- Carries the front idler axle of a rubber track and slides along a fixed stub to tension the track.
- Datum: the stub's axis at its front end.
- Stub: 50 mm high, 40 mm wide, corners of 8 mm radius, 278 mm long rearward.
- A fixed 12 mm cross pin sits 100 mm behind the datum. It must allow 15 mm of travel forward and 30 mm back.
- Axle boss: 24.8 mm across, crosswise, 47 mm ahead and 7 mm above.
- Wheel discs start 29 mm either side of the middle. Track lugs pass 57 mm below the axis.
- Loads: a spring pushes forward with up to 4 kN, 50 mm above the axis, on a box welded to the top. The wheel takes up to 1250 N upward.
- Mud and water.
- 600 a year.

A box tube, 60 × 50 × 4 mm in S235, fits over the stub with 1 mm of play on every side. That leaves room for the coating and some dirt, and the part needs no machined slideway. Its 50 mm width passes between the wheel discs with 4 mm each side.

The spring acts 43 mm above the axle, so it tips the sleeve with 4 kN × 43 mm = 172 N m. The sleeve is 272 mm long and still overlaps the stub by 183 mm when fully forward, which keeps the guiding forces near 0.9 kN.

It is sawn to length. A slot 60 × 15 mm is milled through both side walls and gives the pin its 45 mm of travel, with 1.5 mm over at each end. The pin has 1.5 mm above and below, where the sleeve has 1 mm on the stub, which leaves the guiding to the stub. In a 12.5 mm slot the pin would have only 0.25 mm above and below, so most of the wheel's upward load would land on it, and dirt could jam it. At 57 mm long, the slot's round ends would stop a pin that sits 1 mm off the middle 0.4 mm too soon. The 25 mm axle hole lies 25 mm from the front end, so the boss still clears the stub by 3.1 mm at full set-back.

CAD program (build123d, mm):

```python
"""Slider sleeve. The origin is on its axis at its own front end, 72 mm ahead of the stub's front end as drawn; x runs rearward, y up and z crosswise."""

import math
from build123d import *

SIDES = (-1, 1)  # left, right


def sin(a): return math.sin(math.radians(a))


def cos(a): return math.cos(math.radians(a))


def tan(a): return math.tan(math.radians(a))


TUBE, SMALL_TUBE, WALL, TUBE_R = 40, 30, 2.5, 4
FRAME_Y = 398
POST_Y, INNER_Y = FRAME_Y - TUBE / 2, FRAME_Y - TUBE
FRONT_X, RIDGE_X, MID_X, REAR_X = -510, 23, 175, 526
RIDGE_Z, RAIL_Z, TAIL_BOTTOM = 670, 355, 323
HOOD_SLOPE, TAIL_SLOPE = 13, 10.5
RAIL_TOP = RAIL_Z + TUBE / 2
FRONT_POST_X, REAR_POST_X = FRONT_X + TUBE / 2, REAR_X - TUBE / 2
LOW_TUBE_Z = 182
LOW_TOP = LOW_TUBE_Z + TUBE / 2
TRACK_Y = 500
TRACK_T = 15
LUG_H = 12
IDLER_R = 88
ROLLER_R = 66
WHEEL_SUNK = 0.4  # the wheels press so far into the rubber
TREAD_Z = LUG_H + TRACK_T - WHEEL_SUNK
FRONT_IDLER, REAR_IDLER = (-447, 124), (485, TREAD_Z + IDLER_R)
ROLLERS = [(x, TREAD_Z + ROLLER_R) for x in (-86, 185)]
STATIONS = [FRONT_IDLER, *ROLLERS, REAR_IDLER]
BEAM_X, BEAM_Z, BEAM_H, BEAM_WALL = (-112, 515), 107, 70, 3
STUB_X, STUB_H, STUB_WALL = -400, 50, 4  # the beam is shallower under the slider, to clear the guide lugs where no wheel holds the track down
STUB_Z = BEAM_Z + (BEAM_H - STUB_H) / 2
BOX_X, BOX_H = (40, 400), 60
SLEEVE_X, SLEEVE_W, SLEEVE_H, SLEEVE_WALL = (-472, -200), 50, 60, 4
SLIDER_BOX_X, END_PLATE_T = -380, 10
STOP_PIN_X = -300
STOP_PIN_D = 12
TAKE_UP = 15
SET_BACK = 30  # with its nuts run back, the slider goes back so far for the track to be worked on
AXLE_HOLE = 25
DECK_Z = 255
PIVOT_X = (-385, 0)
BOSS_D = 28
PIVOT_Z = RAIL_TOP + BOSS_D / 2
UP_ARM = 87
DECK_ARM = 88
ARM_RISE = 8
ARM = (DECK_ARM * cos(ARM_RISE), DECK_ARM * sin(ARM_RISE))
TIE_Z = PIVOT_Z + UP_ARM
TIE_END = 20
HANGER_Z = PIVOT_Z + ARM[1]
EAR_T = 4
LUG_L = 20
LIFT_GAS = ((-47, RAIL_TOP + LUG_L), (-299, TIE_Z))
BUFFER = (50, 25, 3)
HINGE_Y = 192
HINGE_STUDS = [(24, -14), (24, 14)]
COVER_SCREWS = (-335, 0, 335)
TAIL_TUBE_H = 20  # flat, so that the batteries pass under it with 25 mm over their posts
PANEL_SCREW_AT, PANEL_SCREW_UP, MID_SCREW_Z, LOW_SCREW_Z = (102, 226, 350), 8, 465, 345
BELLY_SCREW_Y = 330
TANK_BOLT_Y = 140


def roof(x):
    """Height of the hood's underside before the ridge, and of the roof rails' top behind it."""
    return RIDGE_Z - abs(x - RIDGE_X) * tan(HOOD_SLOPE if x < RIDGE_X else TAIL_SLOPE)


ROOF_FRONT_X = FRONT_X + TUBE
CORNER_MITRE = (90 - TAIL_SLOPE) / 2
STRUT_RISE = RAIL_Z - TUBE / 2 - LOW_TOP
STRUT_ANGLE = math.degrees(math.atan2(TRACK_Y - POST_Y, STRUT_RISE))


def round_bar(d, z0, z1, at=((0, 0),), mode=Mode.ADD):
    with Locations(*[(x, y, (z0 + z1) / 2) for x, y in at]):
        Cylinder(d / 2, abs(z1 - z0), mode=mode)


def bore(d, z0, z1, at=((0, 0),)):
    round_bar(d, z0, z1, at, Mode.SUBTRACT)


def tube(length, start=0, end=0, w=TUBE, h=TUBE, wall=WALL, r=TUBE_R):
    """Box tube along x, w along y and h along z, with its ends mitred about z."""
    with BuildPart() as p:
        with BuildSketch(Plane.YZ.offset(-w)):
            RectangleRounded(w, h, r)
            RectangleRounded(w - 2 * wall, h - 2 * wall, r - wall, mode=Mode.SUBTRACT)
        extrude(amount=length + 2 * w)
        split(bisect_by=Plane((0, 0, 0), z_dir=(1, -tan(start), 0)), keep=Keep.TOP)
        split(bisect_by=Plane((length, 0, 0), z_dir=(1, -tan(end), 0)), keep=Keep.BOTTOM)
    return p.part


TUBES = {  # the sawn lengths, as tube() takes them
    "front post": dict(length=roof(FRONT_POST_X) - BUFFER[2] / cos(HOOD_SLOPE) - RAIL_Z + TUBE / 2, end=-HOOD_SLOPE),
    "mid post": dict(length=roof(MID_X) - TUBE / cos(TAIL_SLOPE) - LOW_TOP, end=TAIL_SLOPE),
    "rear post": dict(length=roof(REAR_POST_X) - TUBE / 2 / cos(TAIL_SLOPE) - TAIL_BOTTOM, end=-CORNER_MITRE),
    "side rail": dict(length=MID_X - TUBE / 2 - ROOF_FRONT_X),
    "front roof rail": dict(length=(RIDGE_X - ROOF_FRONT_X) / cos(HOOD_SLOPE), start=HOOD_SLOPE, end=HOOD_SLOPE),
    "rear roof rail": dict(length=(REAR_POST_X - RIDGE_X) / cos(TAIL_SLOPE), start=-TAIL_SLOPE, end=CORNER_MITRE),
    "cross tube": dict(length=2 * INNER_Y),
    "cover tube": dict(length=2 * INNER_Y, w=TAIL_TUBE_H, wall=2, r=3),
    "low tube": dict(length=2 * TRACK_Y - TUBE),
    "strut": dict(length=STRUT_RISE / cos(STRUT_ANGLE), start=-STRUT_ANGLE, end=-STRUT_ANGLE, w=SMALL_TUBE, h=SMALL_TUBE),
    "track beam": dict(length=BEAM_X[1] - BEAM_X[0], w=BEAM_H, wall=BEAM_WALL, r=5),
    "beam stub": dict(length=BEAM_X[0] - END_PLATE_T - STUB_X, w=STUB_H, wall=STUB_WALL, r=8),
    "beam box": dict(length=BOX_X[1] - BOX_X[0], w=BOX_H),
    "slider sleeve": dict(length=SLEEVE_X[1] - SLEEVE_X[0], w=SLEEVE_H, h=SLEEVE_W, wall=SLEEVE_WALL, r=8),
    "slider box": dict(length=SLEEVE_X[1] - SLIDER_BOX_X),
    "tie bar": dict(length=PIVOT_X[1] - PIVOT_X[0] + 2 * TIE_END, w=SMALL_TUBE, h=SMALL_TUBE),
    "hanger post": dict(length=HANGER_Z + TIE_END - DECK_Z - EAR_T, w=SMALL_TUBE, h=SMALL_TUBE),
}
HOLES = {  # places (x, y) of the holes along z in them
    "mid post": [(MID_SCREW_Z - LOW_TOP, 0)],
    "rear post": [(LOW_SCREW_Z - TAIL_BOTTOM, 0)],
    "rear roof rail": [(x, PANEL_SCREW_UP) for x in PANEL_SCREW_AT],
    "cover tube": [(INNER_Y + y, 0) for y in COVER_SCREWS],
    "tank tube": [(INNER_Y + s * TANK_BOLT_Y, 0) for s in SIDES],
    "ridge tube": [(INNER_Y + s * HINGE_Y + y, 0) for s in SIDES for x, y in HINGE_STUDS],
    "low tube": [(TRACK_Y - TUBE / 2 + s * BELLY_SCREW_Y, 0) for s in SIDES],
    "beam axles": [(x - BEAM_X[0], z - BEAM_Z) for x, z in STATIONS[1:]],
    "stop pin": [(STOP_PIN_X - STUB_X, 0)],
    "sleeve axle": [(FRONT_IDLER[0] - SLEEVE_X[0], FRONT_IDLER[1] - STUB_Z)],
    "sleeve slot": [(STOP_PIN_X - SLEEVE_X[0] + shift, 0) for shift in (-SET_BACK, TAKE_UP)],
    "tie pins": [(x - PIVOT_X[0] + TIE_END, 0) for x in PIVOT_X],
    "tie stud": [(LIFT_GAS[1][0] - PIVOT_X[0] + TIE_END, 0)],
    "hanger post": [(HANGER_Z - DECK_Z - EAR_T, 0)],
}
PIN_SLOT = STOP_PIN_D + 3  # more play than the sleeve has on the stub, so that the stub guides it and not the pin

with BuildPart() as p:
    add(tube(**TUBES["slider sleeve"]))
    bore(AXLE_HOLE, -SLEEVE_W, SLEEVE_W, HOLES["sleeve axle"])
    first, last = HOLES["sleeve slot"]
    with BuildSketch():
        with Locations(((first[0] + last[0]) / 2, 0)):
            SlotOverall(last[0] - first[0] + PIN_SLOT, PIN_SLOT)  # full travel even with the pin off the middle
    extrude(amount=SLEEVE_W, both=True, mode=Mode.SUBTRACT)

result = p.part
```
